Between two cast coupling hubs, this part passes 4,900 Nm continuously and 10,000 Nm in shocks, in both directions and without free play, while the hubs move ±2.5 mm endways and tilt by 1°. Taking the middle of the gap as datum, each hub has ten claws between 172 and 264 mm diameter, alternating every 18° with the other's; their tips reach 25 mm past the datum, and opposing flanks lie 18.5 mm apart with 1.5° of draft and about 1 mm of casting scatter. The pockets round the claws run from 164 to 276 mm diameter with floors 34 mm from the datum, and a recess out to 286 mm diameter has its floor at 8 mm; oil mist and −20 to +80 °C must be survived, and 300 are needed a year.

Oil mist points to nitrile rubber, here of 72 Shore A. Twenty buffers are compression moulded as one ring, so none can be lost or left out.

Each buffer is 19 mm thick for its 18.5 mm space, and a 1 mm pip on either flank keeps it tight where a claw is cast thin. The slots open toward each hub in turn, with 1.5° of draft, so a two-part tool can release them and the flanks match the claws.

A 3 mm web closes each slot over the claw's tip. The ring is 61 mm wide, which leaves the webs 2.5 mm from the tips and 3.5 mm from the pocket floors. Diameters of 170 and 268 mm leave the rubber 3 mm inside and 4 mm outside to bulge into.

An 8 mm bead, 282 mm across, ties the buffers together and has 4 mm free on either side in the recesses. It carries 22 notches.

CAD program (build123d, mm):

```python
"""Elastic ring."""

from math import radians, sin, tan
from build123d import *

FLANGE_D = 295
GAP = 8
END_FLOAT = 2.5  # either way in service
CLAWS = 10  # on each hub, with a buffer on either side
STEP = 180 / CLAWS  # degrees from one buffer to the next
CLAW_H = 29
DRAFT = 1.5  # of cast and moulded flanks
SLOPE = tan(radians(DRAFT))
RING_ID, RING_OD = 170, 268
RING_WEB = 3  # over each claw tip
OVERLAP = 2 * CLAW_H - GAP  # of the two hubs' claws
RING_W = OVERLAP + 2 * (END_FLOAT + RING_WEB)  # the webs stay free with full end float and tilt together
BUFFER_T = 19  # thicker than its space; it slides on talc
PIP_H = 1  # on each flank, keeps the preload where a cast claw runs thin
SLOT_FILLET = 1.5
BEAD_D, BEAD_T = 282, GAP  # lies between the recesses, where the flanges cannot pinch it
NOTCHES, NOTCH_W, NOTCH_H, NOTCH_DEPTH = 22, 8, 4, 6


def turned(section):
    """A section in (radius, z), revolved about z."""
    with BuildPart() as body:
        with BuildSketch(Plane.XZ):
            add(section)
        revolve(axis=Axis.Z)
    return body.part


def sector(grow):
    """The room between the middles of two buffers, wider by `grow` on each flank."""
    half = radians(STEP / 2)
    apex = -grow / sin(half)
    side = (FLANGE_D / 2 - apex) * tan(half)
    with BuildSketch() as wedge:
        Polygon((apex, 0), (FLANGE_D / 2, -side), (FLANGE_D / 2, side), align=None)
    return wedge.sketch


def ring_blank():
    """The elastic ring before its slots and bead, with draft toward both sides."""
    inner, outer, side, bead = RING_ID / 2, RING_OD / 2, RING_W / 2, BEAD_T / 2
    lean = (side - bead) * SLOPE
    with BuildSketch() as section:
        Polygon((inner, 0), (outer, 0), (outer, bead), (outer - lean, side), (inner + lean, side),
                (inner, bead), align=None)
        mirror(about=Plane.XZ)
    return turned(section.sketch)


outer, side, bead = RING_OD / 2, RING_W / 2, BEAD_T / 2
with BuildPart() as ring:
    add(ring_blank())
    # Slots for the claws open toward each hub in turn
    for way, start in ((1, 0), (-1, STEP)):
        with BuildSketch(Plane((0, 0, way * side), x_dir=(1, 0, 0), z_dir=(0, 0, way))):
            with PolarLocations(0, CLAWS, start):
                add(sector(side * SLOPE - BUFFER_T / 2))
        extrude(amount=RING_WEB - RING_W, taper=DRAFT, mode=Mode.SUBTRACT)
    fillet(ring.edges().filter_by(GeomType.LINE).filter_by(Plane.XY), SLOT_FILLET)
    with PolarLocations((RING_ID + RING_OD) / 4, 2 * CLAWS, STEP / 2):
        Sphere(BUFFER_T / 2 + PIP_H)
    # The notched bead ties the buffers together round the claws
    with BuildSketch():
        Circle(BEAD_D / 2)
        Circle(outer, mode=Mode.SUBTRACT)
    extrude(amount=bead, both=True)
    with BuildSketch(Plane.XY.offset(bead)):
        with PolarLocations(BEAD_D / 2, NOTCHES, 180 / NOTCHES):
            Rectangle(2 * NOTCH_H, NOTCH_W)
    extrude(amount=-NOTCH_DEPTH, mode=Mode.SUBTRACT)

result = ring.part
```
